The side brushes of a robot vacuum cleaner have soft rubber hubs, which cannot grip a shaft by themselves. This part sits in the hub and takes the drive. Datum: the lower end of the drive shaft, z up.

- The shaft ends in a hexagon, 5 mm across flats, from z = 0 to 3.5. Its end is bored for a 2.2 x 6.5 mm screw with a head 4.2 mm wide and 1.8 mm high, put in from below.
- The rubber hub round it is 23 mm across, from z = -3.2 to 3.5. Only the screw's head may stand out below it, by up to 0.2 mm.
- The rubber is moulded on later, and must not slip or tear loose.
- Torque 0.04 N m in work, 0.17 N m when stalled.
- Users change the brush with a screwdriver.
- 100,000 a year.

The hexagon should carry the torque and the screw only hold the brush up. PA6 is tough enough for both, and stands the hot rubber that is moulded round it.

A boss 9 mm across has a socket of 5.1 mm across flats, 3.5 mm deep, with a bevelled mouth that finds the shaft. Each flat is pressed about 1 mm beside its middle, so at stall it takes about 170 N mm / (6 x 1 mm) = 28 N. Outside the socket's corners 1.5 mm of wall remains. Below the socket a 1.5 mm floor takes the screw's clamping force, and leaves 5 mm of thread in the shaft. The head sinks into a recess 4.6 mm wide and 1.7 mm deep, and stands out by only 0.1 mm.

A flange, 17 mm across and 1.4 mm thick, anchors the rubber. Six holes of 2.2 mm let it flow through: each plug carries 170/(6 x 6.3) = 4.5 N, or 1.2 MPa in shear. The boss narrows by 1 degree both ways from the flange, for release from the mould.

The part in CadQuery (millimetres):

```python
"""Brush core. The hard centre of a brush: the rubber is moulded round it, and through the holes in its flange.

Here z = 0 is the floor under the robot; the lower end of the drive shaft, the brief's datum, lies at z = 10.2."""

from math import cos, radians, tan
import cadquery as cq

DRAFT = 0.5
MORE_DRAFT = 1
SMALL_CLEAR = 2.5
BRUSH_HUB_Z = (7, 13.7)
BRUSH_CORE = (9, 17, 9.8, 1.4)  # boss; flange, its underside and thickness
BRUSH_HEX = 5


low, top = BRUSH_HUB_Z
boss, flange, under, thick = BRUSH_CORE


def boss_radius(z):
    """The boss narrows both ways from the underside of the flange."""
    return boss / 2 - abs(z - under) * tan(radians(MORE_DRAFT))


core = (
    cq.Workplane("XZ")
    .polyline([
        (0, low),
        (boss_radius(low), low),
        (boss / 2, under),
        (flange / 2, under),
        (flange / 2, under + thick),
        (boss_radius(under + thick), under + thick),
        (boss_radius(top), top),
        (0, top),
    ])
    .close()
    .revolve(360, (0, 0), (0, 1))
)
core = core.faces("<Z").workplane().polarArray(6.3, 30, 360, 6).hole(2.2)

hexagon = (
    cq.Workplane("XY", origin=(0, 0, top))
    .polygon(6, (BRUSH_HEX + 0.1) / cos(radians(30)))
    .extrude(low + 3.2 - top, taper=DRAFT)
)
lead_in = (
    cq.Workplane("XZ")
    .polyline([(0, top), (BRUSH_HEX / 2 + 0.7, top), (0, top - BRUSH_HEX / 2 - 0.7)])
    .close()
    .revolve(360, (0, 0), (0, 1))
)
core = core.cut(hexagon).cut(lead_in)

core = core.faces("<Z").workplane(origin=(0, 0, low)).cboreHole(SMALL_CLEAR, 4.6, 1.7)

result = core
```
